At the rear of a bench thermal cycler, a swinging bar locks the exchangeable sample unit into the base. I need the part the user takes hold of, 3,000 a year.

It sits on a steel yoke that turns about a cross axis. From that axis (y rearward, z up, x from the middle), the yoke's flat strap has its top at z 46, spans y 50 to 66 and turns down at the ends, outer faces at x ±112. It has 4.5 mm holes at x ±96, y 58. Beside each hole a 15 mm wide spring leaf drops from y 47, z 44 to y 44, z 16.

The bar swings 36° back and down. Allow a 40 N pull at the middle of its rear edge. The sample unit's cover ends at y 43 and the housing opening is 233.5 mm wide at z 31, narrowing downward to 232.7 mm at z -14. Fan air leaves below the bar.

Expect wet gloves and 70% ethanol. The housing must be flame retardant to V-0.

The user needs an edge to pull, and the yoke needs covering without blocking its leaves. At 3,000 a year a mould pays, so the bar is a PC-ABS V0 shell with 2.5 mm walls, open below.

At its lower edge it is 232 mm long, which leaves 0.8 mm to the opening at each end when locked, but only 0.35 mm when swung down, where the opening is narrower. Inside, the yoke has about 1.3 mm a side. Two cored bosses, 8.4 mm across with 3.5 mm bores, stand on the strap over its holes and take thread-forming screws from below. A pull at the middle loads both equally.

Over the middle 182 mm the lower edge stops at z 42.5, just under the strap, so fingers can get beneath it. Its outer corner is bevelled where they pull. The ends reach down to z 31 and hide the strap's bends.

The leaves pass through the plane of the front wall, so that wall stops at z 47. This opening runs out at the bottom, and the mould needs no slide for it.

CAD program (CadQuery, mm):

```python
"""Lock bar. The yoke's axis runs along x at y 158, z 120."""

from math import radians, tan
import cadquery as cq

SIDES, FAR = (1, -1), 320


def pairs(x, *ys):
    """Places on both sides of the middle plane."""
    return [(s * x, y) for y in ys for s in SIDES]


def slope(degrees):
    return tan(radians(degrees))


SKIN = 2.5
STEEL = 2
REAR = 230
BAY_HALF = 116.5
FORK_X = 112
STRAP_Z = 164
BAR_SCREWS = pairs(96, 216)
BAR_EDGE = [(-FAR, 151), (-91.5, 151), (-91, 162.5), (91, 162.5), (91.5, 151), (FAR, 151)]


def pad(size, z0, z1, at=(0, 0), draft=0):
    """A rectangle from z0 to z1, narrowing by its draft."""
    less = abs(z1 - z0) * slope(draft)
    return (
        cq.Workplane("XY", origin=(*at, z0))
        .rect(*size)
        .workplane(offset=z1 - z0)
        .rect(size[0] - 2 * less, size[1] - 2 * less)
        .loft(ruled=True)
    )


def pins(d, z0, z1, places, draft=0):
    high = z1 - z0
    pin = cq.Solid.makeCone(d / 2, d / 2 - high * slope(draft), high)
    return (
        cq.Workplane("XY", origin=(0, 0, z0))
        .pushPoints(places)
        .eachpoint(lambda loc: pin.moved(loc))
    )


def bar_form(inset=0):
    corners = [
        (REAR - 0.7 - inset, 174 - inset / 2, 4 - inset),
        (222 - inset / 2, 180 - inset, 4 - inset),
        (203.7 + inset, 181 - inset, 3 - inset),
    ]
    form = (
        cq.Workplane("YZ")
        .polyline([(203 + inset, 140), (REAR - inset, 140), *[(y, z) for y, z, r in corners]])
        .close()
        .extrude(FAR, both=True)
    )
    for y, z, r in corners:
        form = form.edges(cq.selectors.NearestToPointSelector((0, y, z))).fillet(r)
    return form.intersect(pad((2 * (BAY_HALF - 0.4 - inset), 60), 140, 190, (0, 216), draft=0.6))


def bar_mouth():
    return pad((2 * FORK_X + 1, 16), STRAP_Z + 3, 140, (0, 202), draft=-0.6)


def bar_bevel():
    """Along the edge that the fingers pull."""
    x, z = BAR_EDGE[3]
    return (
        cq.Workplane("YZ")
        .polyline([(REAR - 2, z), (REAR + 1, z), (REAR + 1, z + 4.5)])
        .close()
        .extrude(x, both=True)
    )


def bosses(body, screw, mouth, places, form, wall):
    """Cored bosses for thread-forming screws, hanging from the roof of a shell."""
    posts = form(wall / 2).intersect(pins(2 * screw, mouth, mouth + 40, places, -0.8))
    cores = form(wall - 0.3).intersect(pins(0.83 * screw, mouth, mouth + 40, places, 0.6))
    return body.union(posts).cut(cores)


below_edge = (
    cq.Workplane("XZ")
    .polyline([*BAR_EDGE, (FAR, 0), (-FAR, 0)])
    .close()
    .extrude(-FAR)
)

bar = (
    bar_form()
    .cut(bar_form(SKIN))
    .cut(below_edge)
    .cut(bar_mouth())
    .cut(bar_bevel())
)

result = bosses(bar, 4.2, STRAP_Z + STEEL, BAR_SCREWS, bar_form, SKIN)
```
